Each switch in our changeover unit is moved by a flat link, and each link by a cam on the common spindle, a hexagon of 8.5. One cam design must serve both, mounted face to face.

From the spindle axis and the plane between the links (z 0): the link lies at z 0.05 to 2.05, and slides along x. Its window clears a 13 hub and has straight edges across x for a 5 mm pin. From position 0 the link must rest for 45° of turn, then move 12 toward +x in the next 45°. The other way it stays put.

A rocking stop on the +x side has pallets at ±62°, radius 17.5 when centred. They are on two plates, each 3 thick, which start at z 2.35 beside the cam at the bush and at 2.65 beside the other. Away from 0 the cam holds one out at radius 21, which tips the other in to 14; the cam must strike that one 4° past 0, with about 850 N.

Behind one cam a bush flange, 12 across, faces it at z 4.4, and a wall stands at 5.4. Behind the other a pinion starts at 5.2. A welded contact can meet 4.2 N m at the pin. 6,000 a year.

The cam does two jobs: its pin moves a link and its rim works the stop. Disc, hub, pin and notch can all be pressed along one axis, so at 6,000 a year I sinter them as one piece and harden it.

The pin stands at -12, -12, a radius of 17. In 45° it reaches dead centre without moving the link, and in the next 45° it travels 17 x sin 45° = 12. A welded contact loads it with 4,200 / 17 = 247 N. The round pin meets the link's straight edge on a line 1.6 long, so the pressure there peaks at about 1,400 N/mm² (Hertz); hardening must bring the pin's yield point above 1,400 / 1.7 = 820 N/mm². It ends at z 0.45, clear of the second link. The 2.2 hub leaves the link free beside the disc.

The disc is 42 across, to hold a pallet at 21. Its notch ends at ±66°, 4° beyond the pallets. Those stop faces are undercut, so a blow draws the pallet in. Ramps lead from their crests up to the rim.

A recess 12.6 across and 1 deep takes the bush flange with 0.2 to spare.

CAD program (OpenSCAD, mm):

```openscad
// Interlock cam. Two stand face to face; each pin works one link, and their rims work the rocking stop

$fn = 240;

TRAVEL = 12;
HEXAGON_BORE = 8.65;
HEXAGON_BORE_R = 0.5;
BUSH_WALL = 1;
HUB_D = 13;
CAM_D = 42;
CAM_T = 3;
CAM_HUB = 2.2;
CAM_PIN = 5;
CAM_RECESS = 12.6;
CAM_PIN_END = 0.45;
CAM_NOTCH = [[13.2, 66], [16.1, 64.5], [CAM_D / 2, 81]];  // radius and angle: root and crest of the undercut stop face, top of the ramp
CAM_NOTCH_R = 0.4;
RECESS_DRAFT = 10;

back = CAM_HUB + CAM_T;
eps = 0.01;


function polar(radius, degrees) = [radius * cos(degrees), radius * sin(degrees)];


module hexagon(across_flats, r) {
    offset(r = r)
        offset(delta = -r)
            circle(d = across_flats / cos(30), $fn = 6);
}


// Its notch has a stop face at each end.
module cam_disc() {
    edge = concat(CAM_NOTCH, [[CAM_D, 60]]);
    // rounds the roots of the stop faces
    offset(r = -CAM_NOTCH_R)
        offset(delta = CAM_NOTCH_R)
            union() {
                difference() {
                    circle(d = CAM_D);
                    polygon(concat(
                        [[0, 0]],
                        [for (c = edge) polar(c[0], c[1])],
                        [[CAM_D, 0]],
                        [for (i = [len(edge) - 1 : -1 : 0]) polar(edge[i][0], -edge[i][1])]
                    ));
                }
                circle(r = CAM_NOTCH[0][0]);
            }
}


module cam() {
    difference() {
        union() {
            translate([0, 0, CAM_HUB])
                linear_extrude(CAM_T)
                    cam_disc();
            cylinder(d = HUB_D, h = CAM_HUB + eps);
            translate([-TRAVEL, -TRAVEL, CAM_PIN_END])
                cylinder(d = CAM_PIN, h = CAM_HUB - CAM_PIN_END + eps);
        }
        // takes the rear bush's flange
        translate([0, 0, back - BUSH_WALL])
            cylinder(
                r1 = CAM_RECESS / 2 - BUSH_WALL * tan(RECESS_DRAFT),
                r2 = CAM_RECESS / 2 + eps * tan(RECESS_DRAFT),
                h = BUSH_WALL + eps
            );
        translate([0, 0, -eps])
            linear_extrude(back + 2 * eps)
                hexagon(HEXAGON_BORE, HEXAGON_BORE_R);
    }
}


cam();
```
